On top of the robot's forearm we need an upright that holds a 42 mm cable conduit clear of the arm. Take the top of its steel foot plate as zero height and the upright's axis as centre.

- The foot plate is 76 mm wide, and has a 12 mm hole through it on the upright's axis. Two M6 screw heads, 10 mm across, stand 37 mm ahead of the axis and 22 mm to either side.
- A steel cap plate, 60 mm long by 96 mm wide, lies with its underside at 235 mm. The conduit's centre runs 34 mm above that underside.
- A 22 mm round rod comes in from the front along the centre line, 11 mm up, and ends square against the upright. It is joined there.

Allow 100 N from the conduit in any direction. The shop is dry, and the arm moves all day. Twenty a year.

The upright has to join two plates and a rod, and carry little. I saw it from 50 mm square tube with a 3 mm wall, in S235, and weld it.

The length is the full 235 mm between the plates, with both ends cut square. The front face is flat for 38 mm between its 6 mm corners, so the 22 mm rod meets it without a shaped end. A round tube would need the rod notched to fit.

A width of 50 mm leaves 13 mm of foot plate on each side and 5 mm of cap at front and back for the welds. It also clears the screw heads by 7 mm.

Strength doesn't decide the size: 100 N × 269 mm over a section modulus of about 7,800 mm³ is about 3.4 MPa, and a pull toward a corner makes it about 4.5 MPa. The 3 mm wall is there to weld easily. The tube needs no holes or machining: the hole in the foot plate lets the hot air out while the ends are welded shut.

The model, in build123d:

```python
"""Post."""

import math
from build123d import *

def oblong(x0, x1, y0, y1, r=0):
    return [(x0, y0, r), (x1, y0, r), (x1, y1, r), (x0, y1, r)]


POST_TUBE = 50
POST_H = 235


def rounded_path(points):
    """A closed wire through (x, y) or (x, y, corner radius)."""
    spots, edges, ends = [Vector(p[0], p[1]) for p in points], [], []
    for k, p in enumerate(points):
        here, r = spots[k], p[2] if len(p) > 2 else 0
        a, b = (spots[k - 1] - here).normalized(), (spots[(k + 1) % len(spots)] - here).normalized()
        half = math.acos(max(-1, min(1, a.dot(b)))) / 2
        back = r / math.tan(half)
        ends.append((here + a * back, here + (a + b).normalized() * (r / math.sin(half) - r), here + b * back) if back > 1e-3 else (here, None, here))
    for (_, _, last), (first, middle, then) in zip(ends[-1:] + ends[:-1], ends):
        if (first - last).length > 1e-4:
            edges.append(Edge.make_line(last, first))
        if middle is not None:
            edges.append(Edge.make_three_point_arc(first, middle, then))
    return Wire(edges)


def sketch(points, plane=Plane.XY):
    return plane * Face(rounded_path(points))


def centred(length, width, r=0):
    return oblong(-length / 2, length / 2, -width / 2, width / 2, r)


def prism(points, plane, amount, mode=Mode.ADD):
    extrude(sketch(points, plane), amount=abs(amount), dir=plane.z_dir * math.copysign(1, amount), mode=mode)


with BuildPart() as p:
    prism(centred(POST_TUBE, POST_TUBE, 6), Plane.XY, POST_H)
    prism(centred(POST_TUBE - 6, POST_TUBE - 6, 3), Plane.XY, POST_H, Mode.SUBTRACT)

result = p.part
```
